Thumb tip for a toy remote's control stick; each remote has two, so 400,000 a year.

- It goes on a 3.2 mm ABS pin, 3 mm long, that stands on the flat 5.2 mm end of the stick's neck.
- The thumb rests on top and pushes sideways with up to 10 N. It must not slip when the stick is held at 25°, and nothing may feel sharp.
- Children must not be able to pull it off.
- The top should stand 5 to 6 mm above the neck's end.

To stay on for good, the knob is glued, so I make it from ABS like the pin. The bore is 3.35 mm at its end and 3.40 mm at its lead-in, which leaves 0.075 to 0.1 mm all round for glue, and 3.2 mm deep, so the knob seats on the neck's end before the pin bottoms. That seat helps the pin against the side push.

It is 5.5 mm high and 8 mm across. The foot is 6 mm, a little over the neck, and flares to full width at 2.2 mm.

For grip, ten slots 0.7 mm wide cut the rim into a crown of teeth round a shallow dish. The slots deepen outward, so the teeth are tallest where a tilted thumb bears. The rim is rounded, to 0.8 mm outside and 0.4 mm toward the dish. That alone would leave square edges on every tooth, right under the thumb, and the knob would feel sharp, so the slots' edges are rounded to 0.2 mm too. Each slot runs out into the dish, because an upright end there would leave a sharp lip too thin to round.

Injection moulding forms all of it with a plain two-part tool. It parts where the flare reaches full width: the cavity forms the crown, and the core the flare and bore. If the 8 mm side, the slots' walls and the bore were straight, they would drag in the tool. So each has half a degree of draft: the side narrows toward the top, the slots widen toward it, and the bore widens toward its mouth.

CAD program (CadQuery, mm):

```python
"""Stick knob."""

import cadquery as cq

GLUE_GAP = 0.15
NECK_D = 5.4
KNOB_D = 8
KNOB_WAIST = 2.2
KNOB_H = 5.5
KNOB_PIN = 3.2
DRAFT = 0.00873  # half a degree, in mm for each mm of height
TOOTH_EDGE = 0.2  # radius of the slots' edges, under the thumb


r, bore = KNOB_D / 2, (KNOB_PIN + GLUE_GAP) / 2
mouth = bore + DRAFT * (3.2 - 0.25)  # where the lead-in starts

# falls outward from the dish; its walls open upward by half a degree each
slot_profile = (
    cq.Sketch()
    .polygon([(-0.34, 0), (0.34, 0), (0.36, 2), (-0.36, 2), (-0.34, 0)])
    .vertices("<Y")
    .fillet(0.15)
    .reset()
)
slot = (
    cq.Workplane(cq.Plane((1.4, 0, KNOB_H - 0.2), (0, 1, 0), (2, 0, -1)))
    .placeSketch(slot_profile)
    .extrude(4)
)

profile = cq.Sketch().polygon(
    [
        (mouth + 0.25, 0),
        (NECK_D / 2 + 0.3, 0),
        (r, KNOB_WAIST),
        (r - DRAFT * (KNOB_H - KNOB_WAIST), KNOB_H),
        (2.2, KNOB_H),
        (1.7, KNOB_H - 0.7),
        (0, KNOB_H - 0.7),
        (0, 3.2),
        (bore, 3.2),
        (mouth, 0.25),
        (mouth + 0.25, 0),
    ]
)
for x, radius in ((r, 0.8), (2.2, 0.4)):  # the rim, outside and toward the dish
    profile = (
        profile.vertices(cq.selectors.NearestToPointSelector((x, KNOB_H, 0)))
        .fillet(radius)
        .reset()
    )
knob = cq.Workplane("XZ").placeSketch(profile).revolve(360, (0, 0, 0), (0, 1, 0))

# a crown of teeth for the thumb; the revolved faces' seam lies in a tooth, clear of the slots
slots = [slot.rotate((0, 0, 0), (0, 0, 1), 18 + 36 * i).val() for i in range(10)]
knob = cq.Workplane(obj=knob.val().cut(*slots).clean())
knob = knob.edges("%LINE and >Z").fillet(TOOTH_EDGE)  # runs on round each slot's whole edge

result = knob
```
